180,000 a year, three per cord: the spring contact that grips one pin of a hot equipment inlet and carries 20 A.

Dimensions run from the connector's face, y = 0, and from the pin's axis. The pin is 2 mm thick, 5 or 6 wide, reaches y 15 or 18, and may sit 0.25 mm off centre. It can be at 155 °C. Withdrawal should take 5 to 17 N per contact. No metal closer than 5 mm to the face.

Your pocket is at least 8×6 mm. From y 19.5 back, side grooves widen it to 9.8×4.4 mm, and their front end is your stop on withdrawal. A post at y 24.1, from x −2 to 1.2, stops you on insertion. The wire, 3.31 mm² stranded copper in a 3.9 mm core, passes beside that post at x 3.8 and can be joined up to y 30.

The part must be spring and conductor in one, so it is C260 brass strip, 0.8 mm thick and half-hard, stamped, folded and nickel plated.

Two leaves 5 mm wide reach forward from a closed box, 9.6×4.2 mm, that fills the side grooves. They leave a 1.2 mm gap at y 7, so the pin moves each by 0.4 mm. I estimate 11 N a leaf: 2 × 11 × 0.45 = 10 N to withdraw. Stress at the root is 6 × 11 × 10.7 / (4.8 × 0.8²) = 230 MPa. Flared tips open to 3 mm and catch a pin that is off centre.

The crimp stands to one side, clear of the post. A 2 mm neck separates its wings from the box and keeps 5.3 mm² for the current, 3.8 A/mm². The wings curl into a B round the strands.

Near 155 °C this brass slowly loses force. Heat ageing must show whether 5 N remains.

CAD program (FreeCAD, mm):

```python
"""Socket contact."""

from math import atan2, cos, radians, sin

import FreeCAD as App
import Part
from FreeCAD import Vector

CRIMP_L = 4
STRIP_T, BEND_R, BOX_W, BOX_H, BOX_FRONT, BOX_END, SEAM = 0.8, 0.9, 9.6, 4.2, 19.6, 24, 0.2
LEAF_W, ROOT_R, LEAF_ROOT, THROAT_Y, FLARE_L, FLARE_ANGLE = 5, 1.5, 17.8, 7, 1.5, 35  # the spread tips clear the pocket wherever a blade lies in its slot
KNEE_GAP = 1.1  # rounded, the knees leave a throat of 1.2 mm; on a 2 mm blade each leaf presses with 11 N
NECK_L, NECK_H = 2, 0.9  # the neck parts the crimp's wings from the box, and leaves the current 5.3 mm2
CURL_DEPTH, CURL_Z = 1.9, 1  # the wings' curls: 4.2 wide, 3 high, they leave the strands 84% of their area
SOCKET_CRIMP_Y = BOX_END + NECK_L
FOLD_X = BOX_W / 2 - BEND_R - STRIP_T


def leaf_line():
    """Middle line of the upper leaf as (y, z): box, root, knee, tip."""
    wall, knee, flare = (BOX_H - STRIP_T) / 2, (KNEE_GAP + STRIP_T) / 2, radians(FLARE_ANGLE)
    return [(BOX_FRONT - ROOT_R, wall), (LEAF_ROOT, wall), (THROAT_Y, knee), (THROAT_Y - FLARE_L * cos(flare), knee + FLARE_L * sin(flare))]


def leaf_side(offset):
    """Sharp-cornered side of the upper leaf, offset upward from its middle line: tip, knee, root, box."""
    line = leaf_line()[::-1]
    headings = [atan2(z1 - z0, y1 - y0) for (y0, z0), (y1, z1) in zip(line, line[1:])]
    side = []
    for (y, z), a, b in zip(line, headings[:1] + headings, headings + headings[-1:]):
        reach = offset / cos((b - a) / 2)
        side.append((y - reach * sin((a + b) / 2), z + reach * cos((a + b) / 2)))
    return side


def bend(solid, point):
    """The leaf's edge across its width at (y, z)."""
    return min(solid.Edges, key=lambda e: e.CenterOfMass.distanceToPoint(Vector(0, *point)))


def edges_along(solid, axis):
    """The straight-sided solid's edges parallel to axis."""
    return [e for e in solid.Edges if abs(e.tangentAt(e.FirstParameter).dot(axis)) > 0.99]


def beyond(x):
    """The space on the +x side of x."""
    return Part.makeBox(2 * BOX_W, 4 * BOX_END, 2 * BOX_H, Vector(x, -2 * BOX_END, -BOX_H))


def box_bar(front, rear, grow=0):
    width, height = BOX_W + 2 * grow, BOX_H + 2 * grow
    bar = Part.makeBox(width, rear - front, height, Vector(-width / 2, front, -height / 2))
    return bar.makeFillet(BEND_R + STRIP_T + grow, edges_along(bar, Vector(0, 1, 0)))


def crimp_bar(front, rear, grow=0):
    """The B of the closed barrel; STRIP_T further in, that of the strands."""
    curl_x = BOX_W / 2 - CURL_DEPTH
    radius = BOX_H / 2 + grow - CURL_Z
    bar = box_bar(front, rear, grow).common(beyond(curl_x))
    curls = []
    for z in (CURL_Z, -CURL_Z):
        top, bottom = Vector(curl_x, front, z + radius), Vector(curl_x, front, z - radius)
        arc = Part.Arc(top, Vector(curl_x - radius, front, z), bottom)
        outline = Part.Wire([arc.toShape(), Part.LineSegment(bottom, top).toShape()])
        curls.append(Part.Face(outline).extrude(Vector(0, rear - front, 0)))
    return bar.fuse(curls).removeSplitter()


def channel(front, rear, edge):
    """A length of the contact's box, of which only what lies beyond x = edge is left."""
    return box_bar(front, rear).cut(box_bar(front, rear, -STRIP_T)).common(beyond(edge))


# A box with both side walls whole and its seam along the upper leaf, two flared leaves, and a crimp barrel, stamped open but drawn closed round the strands
beside_leaf = Part.makeBox(BOX_W, BOX_W, 2 * BOX_H, Vector(LEAF_W / 2, BOX_FRONT - BOX_W, -BOX_H))
beside_leaf = beside_leaf.makeFillet(ROOT_R, edges_along(beside_leaf, Vector(0, 0, 1)))
box = (
    channel(BOX_FRONT - ROOT_R, BOX_END, -BOX_W)
    .cut(beside_leaf)
    .cut(beside_leaf.mirror(Vector(0, 0, 0), Vector(1, 0, 0)))
)

upper, lower = leaf_side(STRIP_T / 2), leaf_side(-STRIP_T / 2)
corners = [Vector(-LEAF_W / 2, y, z) for y, z in upper + lower[::-1]]
leaf = Part.Face(Part.makePolygon(corners + corners[:1])).extrude(Vector(LEAF_W, 0, 0))
leaf = leaf.makeFillet(BEND_R, [bend(leaf, upper[1]), bend(leaf, lower[2])])
leaf = leaf.makeFillet(BEND_R + STRIP_T, [bend(leaf, lower[1]), bend(leaf, upper[2])])

seam = Part.makeBox(SEAM, 2 * BOX_END, BOX_H, Vector(-SEAM / 2, -BOX_END, 0))

crimp_end = SOCKET_CRIMP_Y + CRIMP_L
crimp = crimp_bar(SOCKET_CRIMP_Y, crimp_end).cut(crimp_bar(SOCKET_CRIMP_Y, crimp_end, -STRIP_T))

result = (
    box.fuse([leaf, leaf.mirror(Vector(0, 0, 0), Vector(0, 0, 1))])
    .cut(seam)
    .fuse([channel(BOX_END, SOCKET_CRIMP_Y, FOLD_X - NECK_H), crimp])
    .removeSplitter()
)
Part.show(result)
```
